A gripper's cam turns the piston's 5.7 mm stroke into the travel of three jaws, pushing and pulling. Depths are from its top face. Each jaw, 120 degrees apart, brings a T-head 7.8 mm wide and 2.48 mm thick on a 4.4 mm web, inclined at 36 degrees to the axis; the floor that it slides on meets the top face 3.5 mm from the axis. The head moves in a greased pocket with three arms, 14.2 mm wide on a 25.2 mm circle, whose floor lies at 7.5 mm when the cam is down. Below it a 10 mm guide, with a 0.3 mm lead-in at its top, runs to 15.5 mm; a rod seal sits in it from 11.8 to 14.5 mm. The piston seats at 22.8 mm, held by an M5 bolt that reaches 7.3 mm into the cam. Thrust is 483 N up and 436 N down, at times on one jaw alone. 2,000 a year are needed.

Sliding under load on narrow faces calls for a hard skin over a tough core, so the cam is 16MnCr5: turned, milled, case-hardened, and ground on the stem only.

The stem is 9.94 mm, with a grinding relief at its root. The head is 7 mm high, which leaves 0.5 mm above the pocket's floor. Its three tracks are 2.6 mm high, so each T-head has 0.12 mm of play and the tracks can be milled to size before hardening. Their mouths are 5 mm wide, so each lip bears on 1.4 mm of the T-head; a cone, 2.7 mm from the track in its middle plane, leaves the lips 2.4 mm thick at the mouth and 2 mm at the root.

The arms are 13.9 mm wide. With 0.15 mm at each side they clock the cam in its pocket before the webs, with 0.3 mm, can touch the mouths. A 1.2 mm chamfer under the rim leads the head in. The M5 thread is 9 mm deep.

The part in CadQuery (millimetres):

```python
"""Cam. Origin: the middle of the top face. The first track looks along X."""

import cadquery as cq
from math import cos, hypot, radians, sin, tan

THREADS = {2: (0.4, 1.6, 2.4), 4: (0.7, 3.3, 4.5), 5: (0.8, 4.2, 5.5)}
DRILL_POINT = 140
BODY_H = 41
GUIDE_Z = 18
ROD_D, ROD_PLAY = 10, 0.06
BORE_LEAD, LEAD_ANGLE = 0.8, 20  # lead-in for the seals
STROKE = 5.7  # gives each jaw 4 and its hook's backlash
CUP_ROOM = 0.2
STEM_SEAT_DEPTH = 1.4
STEM_THREAD_DEPTH = 9
STEM_DRILL_DEPTH = 11
CUP_Z = GUIDE_Z - STROKE - CUP_ROOM
STEM_Z = CUP_Z - STEM_SEAT_DEPTH
COVER_T = 1.5
COVER_Z = BODY_H - COVER_T
FOOT_W = 14
FOOT_PLAY = 0.2
SLOT_FOOT_W = FOOT_W + FOOT_PLAY
WEDGE_ANGLE, WEDGE_R = 36, 3.5  # from Z; where a slot's floor meets the cam's top
CAM_D, CAM_H, CAM_ROOT_R, CAM_CORNER_R = 24, 7, 3.3, 2
CAM_ARM_W = SLOT_FOOT_W - 0.3  # the pocket clocks the cam closer than the hooks' side play
CAM_LEAD = 1.2  # chamfer under the rim: it leads the head into its pocket, and blunts the lips where they pick up the jaws
ARM_ANGLES = (0, 120, 240)
RELIEF_D, RELIEF_W = 9.4, 0.8  # grinding relief at the stem's root; it stays above the guide's land
TRACK_W, TRACK_H, TRACK_MOUTH, LIP_T = 8.4, 2.6, 5, 2.7
HEADROOM = 0.3
CAM_TOP = COVER_Z - HEADROOM - STROKE
WEDGE_RATIO = tan(radians(WEDGE_ANGLE))


def point_length(d):
    """The length of a drill's point."""
    return d / 2 / tan(radians(DRILL_POINT / 2))


def wedge_plane(x, z):
    """The floor of a wedge track: X runs down the slope, Z points out of the floor."""
    a = radians(WEDGE_ANGLE)
    return cq.Plane(origin=(x, 0, z), xDir=(sin(a), 0, -cos(a)), normal=(cos(a), 0, sin(a)))


def turned(points):
    """A solid of revolution about Z through (radius, z) points."""
    return cq.Workplane("XZ").polyline(points).close().revolve(360, (0, 0, 0), (0, 1, 0))


def tapped_hole(d, thread_depth, drill_depth):
    """What a blind tapped hole takes away, from z = 0 down."""
    core = THREADS[d][1] / 2
    return turned([(0, 0), (d / 2, 0), (d / 2, -thread_depth), (core, -thread_depth), (core, -drill_depth), (0, -drill_depth - point_length(2 * core))])


def three_arms(d, width, root_r, corner_r, depth):
    """A prism with the plan of the cam's head, from z = 0 down; the first arm lies along X."""
    arm = cq.Workplane("XY").workplane(offset=-depth).box(d, width, depth, centered=(False, True, False))
    arms = arm
    for angle in ARM_ANGLES[1:]:
        arms = arms.union(arm.rotate((0, 0, 0), (0, 0, 1), angle))
    arms = arms.intersect(cq.Workplane("XY").circle(d / 2).extrude(-depth))
    arms = arms.edges("|Z").filter(lambda e: hypot(e.Center().x, e.Center().y) < width / 1.5).fillet(root_r)
    return (
        arms.edges("|Z")
        .filter(lambda e: abs(hypot(e.Center().x, e.Center().y) - d / 2) < 0.01 and abs(e.Center().y) > 0.01)
        .fillet(corner_r)
    )


def cam_cone():
    """Where the cam's chamfer, parallel to its tracks, meets the top (radius) and the rim (z)."""
    top_r = WEDGE_R + (TRACK_H + LIP_T) / cos(radians(WEDGE_ANGLE))
    return top_r, -(CAM_D / 2 - top_r) / WEDGE_RATIO


stem_r, stem_end, lead = (ROD_D - ROD_PLAY) / 2, STEM_Z - CAM_TOP, BORE_LEAD * tan(radians(LEAD_ANGLE))
top_r, rim_z = cam_cone()
cam = turned([
    (0, 0), (0, stem_end), (stem_r - lead, stem_end), (stem_r, stem_end + BORE_LEAD), (stem_r, -CAM_H - RELIEF_W),
    (RELIEF_D / 2, -CAM_H - RELIEF_W), (RELIEF_D / 2, -CAM_H), (CAM_D / 2 - CAM_LEAD, -CAM_H), (CAM_D / 2, CAM_LEAD - CAM_H), (CAM_D / 2, rim_z), (top_r, 0),
])
cam = cam.intersect(three_arms(CAM_D, CAM_ARM_W, CAM_ROOT_R, CAM_CORNER_R, -stem_end))

track = (
    cq.Workplane(wedge_plane(WEDGE_R, 0))
    .box(2 * CAM_D, TRACK_W, TRACK_H, centered=(True, True, False))
    .box(2 * CAM_D, TRACK_MOUTH, CAM_H, centered=(True, True, False))
)
for angle in ARM_ANGLES:
    cam = cam.cut(track.rotate((0, 0, 0), (0, 0, 1), angle))

hole = tapped_hole(5, STEM_THREAD_DEPTH, STEM_DRILL_DEPTH)
cam = cam.cut(hole.rotate((0, 0, 0), (1, 0, 0), 180).translate((0, 0, stem_end)))

result = cam
```
